A technician takes the pump out of our dispenser through an opening in its back panel. Please design the cover for that opening. It keeps fingers away from 120 V terminals and must need a tool to remove.

Sizes are from the cabinet's centreline and the counter. The opening is 280 wide and runs from z = 200 up to a cap with its underside at z = 278.8. The cap's rear lip hangs down to z = 271 and leaves a 1.5 mm gap behind the back panel, which the cover's top edge should enter from below. The panel has M4 threads at x = ±149, z = 212 and 256. It also has 8 mm screw heads at x = ±166, z = 245, which stay accessible.

The cover carries no load. It is wiped with wet cloths. Quantity: 1,500 a year.

A flat plate does this job: 1.21 mm 304, laser cut, thin enough for the 1.5 mm gap behind the lip.

It is 316 x 86 mm with 6 mm corners, centred on z = 234. That overlaps the opening by 18 mm at each side and 9 mm below. The top edge reaches z = 277, 6 mm up behind the lip, so no slot is left for fingers. At the sides it ends 4 mm short of the panel's own screw heads, which can be undone with the cover in place.

Four 4.5 mm holes take M4 screws. The plate is symmetrical, so it can't be fitted the wrong way round.

The part in FreeCAD (millimetres):

```python
"""Rear cover, drawn lying flat. The origin is the middle of its inner face, on the cabinet's centreline at z = 234; y runs along the cabinet's height."""

import FreeCAD as App
import Part
from FreeCAD import Vector

BOTH = (-1, 1)
T = 1.21
CLEAR = {3: 3.4, 4: 4.5, 6: 6.6}  # clearance holes
HATCH_W = 280
HATCH_Z, REAR_COVER_H = 234, 86
HATCH_SCREWS = [(s * (HATCH_W / 2 + 9), HATCH_Z + k * 22) for s in BOTH for k in BOTH]

width = HATCH_W + 36
plate = Part.makeBox(width, REAR_COVER_H, T, Vector(-width / 2, -REAR_COVER_H / 2, 0))
upright = [e for e in plate.Edges if abs(e.tangentAt(e.FirstParameter).z) > 0.99]
plate = plate.makeFillet(6, upright)

holes = [
    Part.makeCylinder(CLEAR[4] / 2, T + 2, Vector(x, z - HATCH_Z, -1))
    for x, z in HATCH_SCREWS
]

result = plate.cut(holes)
Part.show(result)
```
